At the rear of a steam steriliser's cabinet, a panel carries a fan-cooled condenser, a 0.4 kg vibrating pump, a valve and the mains inlet; indoors, 3,000 a year. With x from the chamber axis and z from the cabinet's underside, the condenser's fins show, 2.5 mm inside the panel, a face 120 × 115 mm centred at (215, 112), which fingers must not reach, its screws at x 160/270, z 40/184; pump screws lie at x −125, z 157/237, valve screws at x 251/269, z 219, the inlet's 33.5 × 65.5 mm body at (215, 300) with 2.9 mm screws 23 mm either side, 10 mm grommets at (−70, 256) and (0, 293), and an M4 earth stud at (172, 322). It lies against the base's 22 mm upstand (screws x −100/20/140, z 12) and the tank deck (x −150/−10/150, z 347), between x −173 and 300 and below z 426, and outer covers screw to it at x −162/289, z 52/317 and x −114/241, z 415. The side covers lap its back with 22 mm flanges up to z 349, the left one reaching in to x −152.

Cooling air must pass, but fingers must not. Thirty-four upright slots, each 54 × 4 mm, cover 116 × 112 mm in front of the fins. They open about 34 × 213 mm² = 72 cm², and the bars between neighbouring slots are 3 mm wide. Thirty slots 5 mm wide, with the same bars, would open 79 cm² but not keep fingers off: the fins begin 3.5 mm from the panel's outer face, where ISO 13857 asks for 10 mm behind a slot over 4 and up to 6 mm wide, but only 2 mm behind one of up to 4 mm.

The panel is 1 mm galvanised DX51D, laser-cut, so that slots, inlet opening and all the holes come from one cutting run, then folded. The top and both sides turn forward 10 mm to stiffen the sheet that carries the pump. The lower edge stays flat, because it lies against the outside of the base's upstand, and the side folds begin 23 mm up to clear that upstand.

The inlet opening is 34 × 66 mm, 0.5 mm larger than the body each way. Screws that hold the outer covers bite into 3.2 mm holes. Those that go through the panel into base, deck, condenser, pump and valve have 4.8 mm. The left deck screw's hole is at x −145, not at the brief's −150, where the screw's 8 mm head would reach x −154, 2 mm into the left cover's flange. At −145 there are 3 mm between head and flange. The deck's designer is asked to move the mating hole by the same 5 mm, to x −145.

The part in FreeCAD (millimetres):

```python
"""Back panel. x runs from the chamber axis, y up from 38 below the cabinet's underside (the brief's z + 38), z forward from the outer face."""

import FreeCAD as App
import Part
from FreeCAD import Vector
from math import sqrt

LEFT = -174
RIGHT = 301
BOTTOM = 38
TOP = 465
AXIS_Z = 246
SKIN = 1
INSIDE = (LEFT + SKIN, RIGHT - SKIN)
FLANGE = 22
SHELF_Z = 396
PILOT, CLEAR = 3.2, 4.8  # holes for the 4.2 tapping screws; CLEAR also passes the M4 screws of pump and valve
END_PORTS = {"air": (-70, 48), "safety": (0, 85)}
PIPE_IN = 12
VALVE_NUT = 30
VALVE_HOLES_X = (-9, 9)
CONDENSER = Vector(215, 150, 0)  # middle of its opening in the back panel
FRAME_H = 126
FRAME_EAR = 18
TUBE_PITCH = 30
HAIRPIN_L = 156
TUBES_X = [(i - 1.5) * TUBE_PITCH for i in range(4)]
FEED_PUMP_HOLES = [(0, -40), (0, 40)]
INLET_CUT, INLET_HOLES = (34, 66), [(-23, 0), (23, 0)]  # IEC 60320 C20 with a breaker as its switch

# Places on the panel: x to the right, y up
TUBES_AT = CONDENSER + Vector(0, -FRAME_H / 2 - 4, 0)
BYPASS_AT = TUBES_AT + Vector(TUBES_X[-1], HAIRPIN_L + VALVE_NUT - PIPE_IN, 0)
FEED_PUMP_AT = Vector(-125, 235, 0)
INLET_AT = Vector(215, 338, 0)
EARTH = Vector(172, 360, 0)
GROMMETS_AT = [Vector(x, AXIS_Z + z, 0) for x, z in END_PORTS.values()]
WRAP_SCREWS = [Vector(x, z, 0) for x in (LEFT + 12, RIGHT - 12) for z in (90, 355)] + [
    Vector(x, TOP - 12, 0) for x in (LEFT + 60, RIGHT - 60)]
BACK_SCREWS = [Vector(x, 50, 0) for x in (-100, 20, 140)]
SHELF_SCREWS = [Vector(x, SHELF_Z - 11, 0) for x in (-145, -10, 150)]  # the first head clears the left cover's flange
FRAME_SCREWS = [CONDENSER + Vector(x, side * (FRAME_H + FRAME_EAR) / 2, 0) for x in (-55, 55) for side in (-1, 1)]
FEED_PUMP_SCREWS = [FEED_PUMP_AT + Vector(x, y, 0) for x, y in FEED_PUMP_HOLES]
BYPASS_SCREWS = [BYPASS_AT + Vector(x, 0, 0) for x in VALVE_HOLES_X]
INLET_SCREWS = [INLET_AT + Vector(x, y, 0) for x, y in INLET_HOLES]


def drill(seats, d, depth=5):
    """Rounds for the holes at each of the seats."""
    return [Part.makeCylinder(d / 2, 2 * depth, s - Vector(0, 0, depth)) for s in seats]


def slot(middle, length, width, t):
    """An upright slot with round ends, length overall."""
    r = width / 2
    h = length / 2 - r
    a, b, c, d = [middle + Vector(x, y, 0) for x, y in ((r, -h), (r, h), (-r, h), (-r, -h))]
    wire = Part.Wire([
        Part.LineSegment(a, b).toShape(),
        Part.Arc(b, middle + Vector(0, h + r, 0), c).toShape(),
        Part.LineSegment(c, d).toShape(),
        Part.Arc(d, middle + Vector(0, -h - r, 0), a).toShape(),
    ])
    return Part.Face(wire).extrude(Vector(0, 0, t))


def pan(xs, ys, t, flanges):
    """Folded sheet, outside xs by ys, inside radius t. A flange: edge, height, from, to."""
    edges = {"x0": xs[0], "x1": xs[1], "y0": ys[0], "y1": ys[1]}
    inward = {edge: 1 if edge[1] == "0" else -1 for edge in edges}
    x0, x1, y0, y1 = [v + inward[edge] * 2 * t * any(f[0] == edge for f in flanges) for edge, v in edges.items()]
    sheet = Part.makeBox(x1 - x0, y1 - y0, t, Vector(x0, y0, 0))
    folds = []
    for edge, height, start, end in flanges:
        def point(depth, z):
            """A point of the profile, at depth inward from the edge."""
            across = edges[edge] + inward[edge] * depth
            return Vector(across, start, z) if edge[0] == "x" else Vector(start, across, z)

        outer = 2 * t - 2 * t * sqrt(0.5)  # middles of the bend's arcs
        inner = 2 * t - t * sqrt(0.5)
        wire = Part.Wire([
            Part.Arc(point(2 * t, 0), point(outer, outer), point(0, 2 * t)).toShape(),
            Part.LineSegment(point(0, 2 * t), point(0, height)).toShape(),
            Part.LineSegment(point(0, height), point(t, height)).toShape(),
            Part.LineSegment(point(t, height), point(t, 2 * t)).toShape(),
            Part.Arc(point(t, 2 * t), point(inner, inner), point(2 * t, t)).toShape(),
            Part.LineSegment(point(2 * t, t), point(2 * t, 0)).toShape(),
        ])
        along = Vector(0, end - start, 0) if edge[0] == "x" else Vector(end - start, 0, 0)
        folds.append(Part.Face(wire).extrude(along))
    return sheet.fuse(folds).removeSplitter()


panel = pan(INSIDE, (BOTTOM, TOP - SKIN), SKIN, [("y1", 10, INSIDE[0] + 2 * SKIN, INSIDE[1] - 2 * SKIN)]
            + [(e, 10, BOTTOM + FLANGE + 1, TOP - 3 * SKIN) for e in ("x0", "x1")])

# Through slots over 4 wide, fingers would reach the fins
cuts = [slot(CONDENSER + Vector((i - 8) * 7, side * 58 / 2, 0), 54, 4, SKIN) for i in range(17) for side in (-1, 1)]
cuts.append(Part.makeBox(*INLET_CUT, SKIN, INLET_AT - Vector(INLET_CUT[0] / 2, INLET_CUT[1] / 2, 0)))
cuts += drill(WRAP_SCREWS, PILOT)
cuts += drill(BACK_SCREWS + SHELF_SCREWS + FRAME_SCREWS + FEED_PUMP_SCREWS + BYPASS_SCREWS, CLEAR)
cuts += drill(GROMMETS_AT, 10)
cuts += drill(INLET_SCREWS, 2.2)
cuts += drill([EARTH], 4)

result = panel.cut(cuts)
Part.show(result)
```
